A camera looks out of an underwater pod through a round glass. Something has to keep that glass in its seat.

- Glass: 32 across, 5 thick, its outer face flush with the pod.
- Under it lies a 2 mm O-ring in a groove 1.6 deep, which pushes the glass outward until water pressure takes over.
- Clear view: at least 22 across.
- Screws: M3, into an aluminium pod wall; the glass seat is 32.2 across.
- Sea water to 80 m; the pressure acts inward.
- Five a year.

Outside pressure presses the glass home, so this part only has to squeeze the O-ring by 0.4 mm and keep the glass in on deck. A flat ring is enough, because the glass lies flush with the pod.

I cut it by laser from 2 mm 316 sheet and tumble it, which takes off any burr that could chip the glass. The 26 mm bore overlaps the glass by 3 mm all round and stays wider than the view.

Four M3 screws stand on a 39 circle. That puts their holes clear of the 32.2 seat, with 1.7 mm between. An outside diameter of 46 leaves another 1.8 mm beyond the holes.

CAD program (CadQuery, mm):

```python
"""Bezel."""

import cadquery as cq

CLEAR = {3: 3.4, 4: 4.5, 5: 5.5, 6: 6.6, 8: 9, 10: 11}
WINDOW = dict(bezel_d=46, bezel_bore=26, bezel=2, pcd=39)

result = (
    cq.Workplane("XY")
    .circle(WINDOW["bezel_d"] / 2)
    .circle(WINDOW["bezel_bore"] / 2)
    .extrude(WINDOW["bezel"])
    .cut(
        cq.Workplane("XY")
        .polarArray(WINDOW["pcd"] / 2, 0, 360, 4)
        .circle(CLEAR[3] / 2)
        .extrude(WINDOW["bezel"])
    )
)
```
